- This terminal bar shares out the incoming neutral of a 230 V board: 40 A in, two feeds of 25 A and one lamp wire out. Eight clamps are wanted, with one wire to each.
- Copper as clamped: 3.9 mm across for the supply with its ferrule, 3.1 mm for the feeds, 1.4 mm for the lamp. The wires enter from one long side.
- Clamp screws: M4 x 0.7, 8 mm long, with heads of 5.7 mm, driven from the front.
- A plastic holder carries the bar in two end frames. Their inner faces are 47.4 mm apart, their outer faces 51 mm. Each has a window 6.42 mm wide and 9 mm high.
- The bar goes in endwise. Once the clamp screws are in, it must not come out.
- 50,000 a year, one per board.

Eight screw clamps in a row suit a bar of free-cutting brass: it conducts, and it drills and taps quickly. It is sawn from 6.5 x 9 mm section, so only the holes need machining.

- The width is 0.08 mm more than the frames' windows, for a light press. At 52 mm long, the bar passes both frames by 0.5 mm.
- The ways are 6 mm apart, which leaves 0.3 mm between screw heads. The end screws stand 21 mm from the middle. Their shanks reach 23 mm and the frames begin at 23.7 mm, so the screws trap the bar.
- Bores of 4.5 mm take the 3.9 mm ferrule. They lie 4 mm from the back, which leaves 2.75 mm of thread in front, or nearly four turns.
- The tap drill stops in the bore's floor, with 1.5 mm of brass behind its point.
- At a clamp 6.5 x 4.5 - 4 x 2.75 = 18 mm² remains, so 40 A gives 2.2 A/mm².

CAD program (build123d, mm):

```python
"""Supply bar."""

from math import radians, sin, tan
from build123d import *

DRILL_POINT = 140
BAR_W = 6.5
BAR_DEPTH = 9
BAR_PITCH = 6
BAR_BORE_Z, BAR_TAP_Z, BAR_DRILL_Z, BAR_FIXING_D, BAR_EDGE_R = 4, 3.2, 2.1, 3.2, 0.4
BAR_SCREW_D, BAR_SCREW_PITCH, BAR_SCREW_L, BAR_HEAD_D, BAR_HEAD_H = BAR_SCREW = 4, 0.7, 8, 5.7, 2.6
SHORT_BAR_L, SHORT_BAR_BORE = 52, 4.5
SUPPLY_WAYS = [BAR_PITCH * (k - 3.5) for k in range(8)]
SIDE = Plane.YZ  # sketches (y, z), runs along x
LEVEL = Plane.ZX  # sketches (z, x), runs along y


def span(size, middle=0):
    return (middle - size / 2, middle + size / 2)


def rect(x0, x1, y0, y1, r=0):
    return [(x0, y0, r), (x1, y0, r), (x1, y1, r), (x0, y1, r)]


def around(corners):
    points = [Vector(c[0], c[1]) for c in corners]
    return zip(points[-1:] + points[:-1], points, points[1:] + points[:1], [c[2] if len(c) > 2 else 0 for c in corners])


def rounded(before, corner, after, r):
    """Start, middle and end of the arc that rounds a corner."""
    if r <= 0:
        return [corner]
    a, b = (before - corner).normalized(), (after - corner).normalized()
    half = radians(a.get_angle(b)) / 2
    return [corner + a * (r / tan(half)), corner + (a + b).normalized() * (r / sin(half) - r), corner + b * (r / tan(half))]


def chain(stations):
    edges = []
    for here, there in zip(stations, stations[1:]):
        if len(here) == 3:
            edges.append(Edge.make_three_point_arc(*here))
        if (there[0] - here[-1]).length > 1e-6:
            edges.append(Edge.make_line(here[-1], there[0]))
    return Wire(edges)


def sketch(corners):
    stations = [rounded(*c) for c in around(corners)]
    return Face(chain(stations + stations[:1]))


def pad(outlines, start, end, draft=0, on=Plane.XY, mode=Mode.ADD):
    """Extrudes an outline, or a list of them; with draft it narrows from start to end."""
    plane, way = on.offset(start), on.z_dir * (1 if end > start else -1)
    faces = [plane * sketch(corners) for corners in (outlines if isinstance(outlines[0], list) else [outlines])]
    if not draft:
        extrude(faces, amount=abs(end - start), dir=way, mode=mode)
        return
    prisms = [extrude(face, amount=abs(end - start), dir=way, mode=Mode.PRIVATE).solid() for face in faces]
    add([p.draft([f for f in p.faces() if abs(f.normal_at().dot(way)) < 0.5], Plane(plane.origin, z_dir=way), draft) for p in prisms], mode=mode)


def boss(at, d, start, end, draft=0, on=Plane.XY, mode=Mode.ADD):
    """A round pad at a point, or at each of a list; with draft it narrows from start to end."""
    length, way, standing = abs(end - start), on.z_dir * (1 if end > start else -1), (Align.CENTER, Align.CENTER, Align.MIN)
    with Locations([Plane(on.from_local_coords((x, y, start)), x_dir=on.x_dir, z_dir=way) for x, y in (at if isinstance(at, list) else [at])]):
        if draft:
            Cone(d / 2, d / 2 - length * tan(radians(draft)), length, align=standing, mode=mode)
        else:
            Cylinder(d / 2, length, align=standing, mode=mode)


def bore(at, d, start, end, draft=0, on=Plane.XY):
    boss(at, d, start, end, draft, on, Mode.SUBTRACT)


BAR_SECTION = rect(*span(BAR_W), 0, BAR_DEPTH, BAR_EDGE_R)


def tapped(at, d, pitch, face, thread_end, drill_end, on=Plane.XY):
    """Blind threads, each with its tap drill and the drill's point."""
    bore(at, d, face, thread_end, on=on)
    bore(at, d - pitch, face, drill_end, on=on)
    with Locations([Plane(on.from_local_coords((x, y, drill_end)), z_dir=-on.z_dir) for x, y in at]):
        Cone((d - pitch) / 2, 0, (d - pitch) / 2 / tan(radians(DRILL_POINT / 2)), align=(Align.CENTER, Align.CENTER, Align.MIN), mode=Mode.SUBTRACT)


length = SHORT_BAR_L
ways = [(x, SHORT_BAR_BORE) for x in SUPPLY_WAYS]
fixings = ()

with BuildPart() as bar:
    pad(BAR_SECTION, *span(length), on=SIDE)
    for size in sorted({d for _, d in ways}):
        bore([(BAR_BORE_Z, x) for x, d in ways if d == size], size, *span(BAR_W), on=LEVEL)
    tapped([(x, 0) for x, _ in ways], BAR_SCREW_D, BAR_SCREW_PITCH, BAR_DEPTH, BAR_TAP_Z, BAR_DRILL_Z)
    for x in fixings:
        bore((x, 0), BAR_FIXING_D, 0, BAR_DEPTH)

result = bar.part
```
